This cross member stiffens the top of a pallet stacker's rear panel. It also carries the rear guide panels and hides the cables that pass between the two cabinets.

Datum, in mm: x from the panel's middle, y rearward from its back face, z down from its top edge. The panel is 3 thick and 1,200 wide. Seven cables, 3.5 to 9 thick, come through it at x ±530, z 50, by openings 44 across, and run from one to the other.

The guide panels, about 30 kg together, stand on top at z 0. Their flange reaches to y 31 and takes M8 bolts at x 0, ±240 and ±480, y 18. Weld nuts below them, put on before the member is welded to the panel, will stand 10 high. The member may reach 100 behind the panel. Indoors, dry; 150 a year.

A channel open toward the panel does all three jobs: once welded on, it makes a closed beam with the sheet, a level seat and a covered cable way. It is laser cut from 3 mm S235, bent twice and powder coated with the panel.

It is 100 mm high, so the cable openings lie at mid-height with 25 mm of channel above and below them. At 60 mm deep it leaves 57 mm inside for the cables. The nuts end at z 13, well above the openings' upper edge at z 28.

The length is the panel's own 1,200 mm, which takes in both openings. The top flange has five 9 mm holes for M8. The guide panels' flange rests on it, so their 300 N goes straight into the beam.

The model, in FreeCAD:

```python
"""Upper member: x from its middle, y rearward from the panel's back face, z up from its mid-height, which lies 50 below the panel's top edge."""

import FreeCAD as App
import Part
from FreeCAD import Vector

CLEAR = {3: 3.4, 4: 4.5, 5: 5.5, 6: 6.6, 8: 9, 10: 11}  # clearance holes
WALL, WALL_R = 3, 3
REAR_GUIDE_BOLTS, REAR_BOLT_OUT = (-480, -240, 0, 240, 480), 21
REAR_W, MEMBER = 1200, (100, 60)


def rounded_bar(high, deep, r):
    """Bar along x, from y = 0 to deep, with its two long rear edges rounded to r."""
    bar = Part.makeBox(REAR_W, deep, high, Vector(-REAR_W / 2, 0, -high / 2))
    rear = [e for e in bar.Edges if abs(e.CenterOfMass.x) < 0.01 and abs(e.CenterOfMass.y - deep) < 0.01]
    return bar.makeFillet(r, rear)


upper = True

high, deep = MEMBER
member = rounded_bar(high, deep, WALL_R + WALL).cut(rounded_bar(high - 2 * WALL, deep - WALL, WALL_R))
if upper:
    # through the top flange only
    holes = [
        Part.makeCylinder(CLEAR[8] / 2, 3 * WALL, Vector(x, REAR_BOLT_OUT - WALL, high / 2 - 2 * WALL))
        for x in REAR_GUIDE_BOLTS
    ]
    member = member.cut(holes)

result = member.removeSplitter()
Part.show(result)
```
